Please design the cylinder body of a 90 degree pneumatic rotary actuator. Datum: the bore axis (x) crosses the upright shaft axis (z) at mid-length.

- Pistons with 63 mm seals run along x at 1 MPa, proof 1.5. The seals stay beyond x = ±29.
- Covers seat at x = ±67.5. Each has a 62.9 spigot, a 60 x 2 O-ring at the bore's mouth, and M8 bolts on a 56.5 square reaching up to 14.2 in.
- The lower bearing, 35 x 10, stands on z = -35.2 and takes 1.8 kN sideways and 588 N down. The 17 mm shaft ends at z = -37.3.
- The cap lies flush with the top face, z = 38: flange 58 x 5, spigot 43, 8.2 long, four M4 on a 50 circle. It takes 2.1 kN sideways.
- The customer needs four M10, 12 deep, on a 60 square in the top.
- Switches slide in from the end: 4 mm round on one side, a holder for a 7.6 flat groove opposite.

Section at most 85 x 85. Indoors, 1,000 a year.

The switch grooves run the full length and the section never changes, so this is an extrusion in 6063-T6, sawn to 135, bored, milled and anodised. The section is 76 square, which puts the top face at z = 38.

The flats leave 6.5 of wall round the bore. Behind the two round grooves 2.6 is left, and at proof pressure that sees 1.5 x 31.5 / 2.6 = 18 MPa.

A 1.5 chamfer at each bore mouth holds the O-ring. It thins the wall behind the round grooves to 1.1 at the end faces, which sees 1.5 x 33 / 1.1 = 45 MPa at proof pressure; 6063-T6 yields at about 170. The M8 threads are 17 deep for bolts that reach up to 14.2.

Everything for the shaft is cut from the top on one axis: the cap's recess and 43 bore, then the bearing seat at 34.98 for a press fit, with a tapered lead-in. The main bore cuts that seat to 3.7 high along x and the cap's hole to 1.2, the weak places. A 17.5 hole through the floor clears the shaft and vents the space between the pistons.

The part in build123d (millimetres):

```python
"""Short body."""

from math import radians, tan
from build123d import *

BORE = 63
SHORT_BODY = 135
DRILL_POINT = 140
EDGE = 0.3
SIDE = 76
TOP = SIDE / 2
BODY_CORNER = 1.5
GROOVE_PITCH = 18  # two round grooves for 4 mm cylinder switches
GROOVE_W = 4.3
GROOVE_MOUTH = 3.3
GROOVE_DEPTH = 5
GROOVE_LIP = 0.8
RAIL_W = 7.6  # one flat groove with an undercut, for a switch holder
RAIL_DEPTH = 2.5
RAIL_LIP = 1.2
RAIL_UNDERCUT = 1.8
GASKET_CHAMFER = 1.5  # holds the cover's O-ring
BOLT_SQUARE = 56.5  # ISO 15552, bore 63
BOLT_D = 8
BOLT_DRILL = 6.8
BOLT_TAP_DEPTH, BOLT_DRILL_DEPTH = 17, 21
MOUNT_SQUARE = 60
MOUNT_D = 10
MOUNT_DRILL = 8.5
MOUNT_TAP_DEPTH, MOUNT_DRILL_DEPTH = 12, 16
CAP_RECESS_D = 58.3
CAP_BORE = 43
FLOOR_HOLE = 17.5  # clears the shaft and vents the gear room
BEARING_OD = 35
SEAT_D = BEARING_OD - 0.02  # N7
LOWER_SEAT = -35.2
SEAT_MOUTH, SEAT_LEAD_IN = -27.5, 2
RING_RELIEF_D, RING_RELIEF = 28, 0.5
CAP_T = 5
CAP_SCREW_CIRCLE = 50
CAP_SCREW_D = 4


def point_length(d):
    """Length of a drill's point."""
    return d / 2 / tan(radians(DRILL_POINT / 2))


def turned(*outline):
    """A solid of revolution about z, from (radius, z) corners."""
    with BuildPart() as part:
        with BuildSketch(Plane.XZ):
            with BuildLine():
                Polyline(*outline, close=True)
            make_face()
        revolve(axis=Axis.Z)
    return part.part


def tapped(d, tap_depth, drill, drill_depth):
    """The room of a blind tapped hole with a chamfered mouth."""
    return turned((0, 0), (d / 2 + EDGE, 0), (d / 2, -EDGE), (d / 2, -tap_depth), (drill / 2, -tap_depth), (drill / 2, -drill_depth), (0, -drill_depth - point_length(drill)))


def body_section():
    """The outline of the extrusion: x is across the body, y is up."""
    with BuildSketch() as section:
        RectangleRounded(SIDE, SIDE, BODY_CORNER)
        flare = (GROOVE_W - GROOVE_MOUTH) / 2
        middle = GROOVE_DEPTH - GROOVE_W / 2
        with Locations((-TOP, GROOVE_PITCH / 2), (-TOP, -GROOVE_PITCH / 2)):
            flank = [(0, GROOVE_MOUTH / 2), (GROOVE_LIP, GROOVE_MOUTH / 2), (GROOVE_LIP + flare, GROOVE_W / 2), (middle, GROOVE_W / 2)]
            Polygon(*[(x, -y) for x, y in flank], *flank[::-1], align=None, mode=Mode.SUBTRACT)
            with Locations((middle, 0)):
                Circle(GROOVE_W / 2, mode=Mode.SUBTRACT)
        with Locations((TOP, RAIL_W / 2)):
            Rectangle(RAIL_DEPTH, RAIL_W, align=Align.MAX, mode=Mode.SUBTRACT)
        with Locations((TOP - RAIL_LIP, -RAIL_W / 2)):
            Rectangle(RAIL_DEPTH - RAIL_LIP, RAIL_UNDERCUT, align=Align.MAX, mode=Mode.SUBTRACT)
    return section.sketch


length = SHORT_BODY

section = body_section()
mouth = turned((0, 0), (BORE / 2 + GASKET_CHAMFER, 0), (BORE / 2, -GASKET_CHAMFER), (0, -GASKET_CHAMFER))
bolt_hole = tapped(BOLT_D, BOLT_TAP_DEPTH, BOLT_DRILL, BOLT_DRILL_DEPTH)
mount_hole = tapped(MOUNT_D, MOUNT_TAP_DEPTH, MOUNT_DRILL, MOUNT_DRILL_DEPTH)
shaft_room = turned((0, TOP), (CAP_RECESS_D / 2, TOP), (CAP_RECESS_D / 2, TOP - CAP_T), (CAP_BORE / 2 + EDGE, TOP - CAP_T), (CAP_BORE / 2, TOP - CAP_T - EDGE),
                    (CAP_BORE / 2, 0), (SEAT_D / 2 + SEAT_LEAD_IN, 0), (SEAT_D / 2 + SEAT_LEAD_IN, SEAT_MOUTH + SEAT_LEAD_IN / tan(radians(30))),
                    (SEAT_D / 2, SEAT_MOUTH), (SEAT_D / 2, LOWER_SEAT), (RING_RELIEF_D / 2, LOWER_SEAT),
                    (RING_RELIEF_D / 2, LOWER_SEAT - RING_RELIEF), (FLOOR_HOLE / 2, LOWER_SEAT - RING_RELIEF), (FLOOR_HOLE / 2, -TOP), (0, -TOP))
with BuildPart() as part:
    with BuildSketch(Plane.YZ):
        add(section)
        Circle(BORE / 2, mode=Mode.SUBTRACT)
    extrude(amount=length / 2, both=True)
    with Locations(Plane.YZ.offset(length / 2), (-Plane.YZ).offset(length / 2)):
        add(mouth, mode=Mode.SUBTRACT)
        with GridLocations(BOLT_SQUARE, BOLT_SQUARE, 2, 2):
            add(bolt_hole, mode=Mode.SUBTRACT)
    add(shaft_room, mode=Mode.SUBTRACT)
    with Locations((0, 0, TOP)):
        with GridLocations(MOUNT_SQUARE, MOUNT_SQUARE, 2, 2):
            add(mount_hole, mode=Mode.SUBTRACT)
        with PolarLocations(CAP_SCREW_CIRCLE / 2, 4, 45):
            Hole(CAP_SCREW_D / 2, TOP / 2)

result = part.part
```
